Three of a hexacopter's six rotors turn anticlockwise, seen from above. Their propeller has this to meet:

- Diameter 330 mm and pitch 140 mm; neighbouring shafts stand 350 mm apart.
- Thrust 14 N at about 5,900 rpm; torque up to 0.44 N m.
- It sits on a flat adapter around a 3.95 mm plain stud. A washer, 16 mm across and 2 mm thick, and a nut clamp it, and friction drives it. The stud's thread starts 6.3 mm above the seat.
- Other adapters in the hirer's stock drive through two 3 mm pins, 12 mm apart.
- Hirers knock and drop it, so it is a cheap spare: 900 a year with the craft, from a workshop that can't lay up composites.
- Use is in dry air, from 0 to 40 °C, over dusty ground.

Cheap spares and a shop without composite equipment point to a one-piece moulding. Glass-filled nylon, PA6-GF30, stands knocks, but it is flexible, so the blades are solid and fairly thick: 4.5 mm at the root, 3.2 mm at half radius and 1 mm at the tip.

Each blade lifts 7 N, acting about 124 mm out. Across the hub's centre hole that gives 7 × 124 / (13 × 4.5² / 6) = 20 MPa in bending, low for this nylon. Tip bending remains to be tested.

The hub is 28 × 17 mm, wide enough for the washer. At 4.5 mm thick, it and the washer reach 6.5 mm, just past the start of the thread, so the nut clamps before it runs out of thread. A 4 mm hole centres it on the stud, and two 3 mm holes suit pin-driven adapters.

The blade grows out of the flat hub and reaches its full 140 mm pitch at 62 mm radius, where the chord is widest at 34 mm, or 32 mm seen from above. The nose is round, and the trailing edge keeps a 0.6 mm land that can be filled in the mould.

The part in CadQuery (millimetres):

```python
"""Propeller CCW."""

from math import pi
import cadquery as cq

PROP_HOLES = 12  # between the two side holes
PROP_BORE, PROP_SIDE_HOLE = 4, 3  # the standard hub of a 13 inch propeller
PROP_PITCH = 140
PROP_HUB = (28, 17, 4.5)
BLADE_EDGE = 0.6  # trailing land
BLADE_NOSE = 0.06  # the round nose's share of the chord
BLADE = ((14, 8.5, -8.5, PROP_HUB[2], 0), (19, 8.5, -9, 4.5, 0.1), (26, 9, -11, 4.4, 0.3), (36, 10, -15, 4.2, 0.62), (48, 11, -18.5, 3.9, 0.9),
         (62, 11.5, -20.5, 3.6, 1), (80, 11.5, -19.5, 3.2, 1), (100, 11, -17, 2.7, 1), (120, 10.5, -13.5, 2.2, 1), (138, 9, -10, 1.8, 1),
         (151, 8, -7.5, 1.5, 1), (159, 7, -6, 1.3, 1), (163, 5.5, -5, 1.1, 1), (165, 3.5, -3.5, 1, 1))
BLADE_CAMBER = 0.04


def blade_line(row, side):
    """Points across a blade: the back (side 1) and the face (-1) from the end of the nose, or the camber line (0) from its tip."""
    r, lead, trail, thick, share = row
    slope, foil = share * PROP_PITCH / (2 * pi * r), min(1, 3 * share)
    points = []
    for u in (abs(side) * foil * BLADE_NOSE, 0.11, 0.2, 0.35, 0.55, 0.78, 1):
        y = lead + (trail - lead) * u
        depth = (1 - foil) * thick + foil * (2.6 * thick * u**0.5 * (1 - u) + BLADE_EDGE * u**3)
        mean = PROP_HUB[2] / 2 + slope * y + share * BLADE_CAMBER * (lead - trail) * 4 * u * (1 - u)
        points.append((y, mean + side * depth / 2))
    return points


sections = []
for row in BLADE:
    back, face = blade_line(row, 1), blade_line(row, -1)[::-1]
    apex = tuple(2 * t - (b + f) / 2 for t, b, f in zip(blade_line(row, 0)[0], back[0], face[-1]))
    section = (
        cq.Workplane("YZ", origin=(row[0], 0, 0))
        .spline(back)
        .lineTo(*face[0])
        .spline(face[1:], includeCurrent=True)
        .bezier([apex, back[0]], includeCurrent=True)
        .wire()
    )
    sections.append(section.val())
blade = cq.Workplane(obj=cq.Solid.makeLoft(sections))

propeller = (
    cq.Workplane("XY")
    .box(*PROP_HUB, centered=(True, True, False))
    .faces(">Z")
    .workplane()
    .hole(PROP_BORE)
    .rarray(PROP_HOLES, 1, 2, 1)
    .hole(PROP_SIDE_HOLE)
    .union(blade)
    .union(blade.rotate((0, 0, 0), (0, 0, 1), 180))
)

result = propeller
```
